- Keeps dust and coolant mist out of the cable space at the rear of a robot's elbow. It lies between a milled cast face and a 3 mm aluminium cover.
- Datum: the forearm's axis. All shapes are symmetrical about the vertical; points are (across, up) in mm for one half.
- Cover's edge: (80, -126), (80, -66), (111, -30), (111, 46), (40, 118), corners rounded 10.
- Casting's mouth: (62, -110), (62, -60), (94, -24), (94, 40), (34, 102).
- Eight M5 screws: (70, -116), (101, -20), (101, 38), (34, 109) and their mirror images. Their threads go right through the casting's 9 mm lip into the cable space, and are set in threadlocker.
- The cover comes off for cable service, so the seal must release cleanly and go back.
- Splashes of oil and grease are likely. 600 a year, plus spares.

A seal that must come off with the cover and go back rules out a sealing paste. A loose sheet gasket does both, and NBR stands the oil and grease.

It follows the cover's edge outside and the casting's mouth inside, which leaves a band about 16 to 18 mm wide on the straight sides. Each 5.5 mm screw hole keeps at least 4 mm of rubber toward the mouth, which bars the way from the hole across the face. The threads are another way in, as they open into the cable space. Only the threadlocker closes them, so it must be renewed each time the cover comes off.

The sheet is soft closed-cell NBR sponge, 2 mm thick, of a grade that 0.08 MPa presses to half. It has to take up 0.2 mm of unevenness between the milled face and the thin cover, all the way round.

Solid NBR, 1 mm thick and squeezed by a fifth, would do that only near the screws. A fifth takes about 1 MPa, or 16 N per mm of a 16 mm band. Between the two lower screws, 140 mm apart, a 16 mm strip of the cover bows by 0.2 mm under only 0.5 N/mm, and four more gaps are 98 to 101 mm long, so mist and oil would get in there. More screws are a poor cure: even over 70 mm the strip bows by 0.2 mm under 8 N/mm, half of what the solid rubber needs. With the sponge, the eight screws are enough. All are first turned in until their heads touch the cover, and then one and a quarter turns more. At 0.8 mm a turn, that brings the cover to 1 mm off the casting beside each. The threadlocker also keeps them there, as the sponge loads them too lightly to do so. The sponge then pushes back with at most 1.3 N/mm, which bows the strip between the lower screws by about 0.5 mm. That leaves the sponge squeezed by about 0.5 mm there, a quarter of its thickness, and by more in the shorter gaps. Both are well over the 0.2 mm of unevenness.

Outline, opening and eight holes are cut in one stroke on a steel-rule die. Such a die is cheap enough for 600 a year and copes with the slanted outline as easily as with a rectangle. Inner corners are rounded 10 mm so that the rubber doesn't tear there.

CAD program (build123d, mm):

```python
"""Rear gasket."""

from typing import NamedTuple
from build123d import *

X, Y, Z = Vector(1, 0, 0), Vector(0, 1, 0), Vector(0, 0, 1)
SHOULDER_AHEAD, SHOULDER_HIGH = 150, 525
UPPER_ARM_LENGTH = 790
ELBOW_RISE = 250
SHOULDER = Vector(SHOULDER_AHEAD, 0, SHOULDER_HIGH)
ELBOW = SHOULDER + Z * UPPER_ARM_LENGTH
ROLL = ELBOW + Z * ELBOW_RISE  # on the forearm's axis, above the elbow's
GASKET, SHEET = 1, 3  # the gasket as squeezed beside the screws, and the cover
SPONGE = 2  # the gasket's free thickness, as cut and drawn; soft closed-cell NBR
PITCH = {3: 0.5, 4: 0.7, 5: 0.8, 6: 1, 8: 1.25, 10: 1.5, 12: 1.75}  # ISO 261
CLEARANCE = {3: 3.4, 4: 4.5, 5: 5.5, 6: 6.6, 8: 9, 10: 11, 12: 13.5}  # ISO 273
COUNTERBORE = {3: 6.5, 4: 8, 5: 10, 6: 12, 8: 15, 10: 18, 12: 20}


def plane(origin, out, x_dir=None):
    """A working face through origin that looks toward out."""
    return Plane(origin, x_dir=x_dir if x_dir is not None else Y if abs(out.X) > 0.5 else X, z_dir=out)


def about_y(half):
    """An outline from its right half."""
    return [*half, *((-a, b) for a, b in reversed(half) if a)]


class Bore(NamedTuple):
    """A stepped bore under a face. Steps are (diameter, depth), and (diameter, depth, lead-in) where something fits."""
    face: Plane
    steps: list
    above: float = 0  # metal that stands over the face
    spots: list = [(0, 0)]


class Screws(NamedTuple):
    """A pattern of ISO 4762 screws. The heads bear on face, and the thread begins grip below it."""
    face: Plane
    spots: list
    size: int
    length: int
    grip: float
    sunk: float = 0  # depth of the counterbore
    past: float = 0  # more depth, where the tap goes through

    @property
    def places(self):
        return [self.face.location * Pos(x, y) for x, y in self.spots]

    @property
    def thread_depth(self):
        return self.length - self.grip + 2 * PITCH[self.size] + self.past

    @property
    def drill_depth(self):
        return self.thread_depth + 2 * PITCH[self.size]


CASE_REAR = 64
CASE_MOUTH = about_y([(0, 140), (62, 140), (62, 190), (94, 226), (94, 290), (34, 352), (0, 353)])
REAR_COVER = about_y([(80, -126), (80, -66), (111, -30), (111, 46), (40, 118)])  # from the forearm's axis
REAR_FACE = plane(ROLL + X * CASE_REAR, -X, -Y)
REAR_SCREWS = Screws(REAR_FACE.offset(SHEET + GASKET), about_y([(70, -116), (101, -20), (101, 38), (34, 109)]), 5, 12, SHEET + GASKET, past=4)
SHEET_CORNER = 10


def set_in(points, inset):
    """An outline, counter-clockwise, with every side moved inward."""
    area = sum(a[0] * b[1] - a[1] * b[0] for a, b in zip(points, points[1:] + points[:1]))
    ring = [Vector(*p) for p in (points if area > 0 else points[::-1])]
    inward = [Z.cross(b - a).normalized() for a, b in zip(ring, ring[1:] + ring[:1])]
    return [tuple(p + (m + n) * (inset / (1 + m.dot(n))))[:2] for p, m, n in zip(ring, inward[-1:] + inward, inward)] if inset else [tuple(p)[:2] for p in ring]


def sketch(face, points, radius=0, inset=0):
    with BuildSketch(face) as outline:
        Polygon(*set_in(points, inset), align=None)
        if radius:
            fillet(outline.vertices(), radius)
    return outline.sketch


def discs(face, diameter, spots=((0, 0),)):
    with BuildSketch(face) as outline:
        with Locations(*spots):
            Circle(diameter / 2)
    return outline.sketch


def revolved(profile, axis=Plane.XY):
    with BuildPart() as body:
        revolve(sketch(Plane.XZ, profile), axis=Axis.Z)
    return body.part.moved(axis.location)


def within(frame, face):
    """A face of the product, in the coordinates of the piece that stands at frame."""
    place = frame.location if isinstance(frame, Plane) else Location(frame)
    return Plane(place.inverse() * face.location)


def cut_round(frame, face, spots, profile):
    cutter = revolved([p for p, q in zip(profile, profile[1:] + profile[:1]) if p != q])
    with Locations(*[within(frame, face).location * Pos(*spot) for spot in spots]):
        add(cutter, mode=Mode.SUBTRACT)


def bore(frame, *bores):
    for hole in bores:
        profile, top = [(0, hole.above)], hole.above
        for diameter, depth, *lead in hole.steps:
            r = diameter / 2
            profile += [(r + lead[0], top), (r, top - lead[0]), (r, -depth)] if lead else [(r, top), (r, -depth)]
            top = -depth
        cut_round(frame, hole.face, hole.spots, profile + [(0, top)])


def clearance(screws):
    head = [(COUNTERBORE[screws.size], 0)] if screws.sunk else []
    return Bore(screws.face, head + [(CLEARANCE[screws.size], screws.grip)], screws.sunk, screws.spots)


def drill(frame, *patterns):
    bore(frame, *map(clearance, patterns))


frame = REAR_FACE
outline = REAR_COVER
radius = SHEET_CORNER
thick = SPONGE
screws = REAR_SCREWS
window = [(y, z - ELBOW_RISE) for y, z in CASE_MOUTH if y]
hole = None

with BuildPart() as sheet:
    extrude(sketch(Plane.XY, outline, radius), amount=thick)
    if window:
        extrude(sketch(Plane.XY, window, radius), amount=thick, mode=Mode.SUBTRACT)
    if hole:
        extrude(discs(Plane.XY, hole), amount=thick, mode=Mode.SUBTRACT)
    drill(frame, screws)

result = sheet.part
```
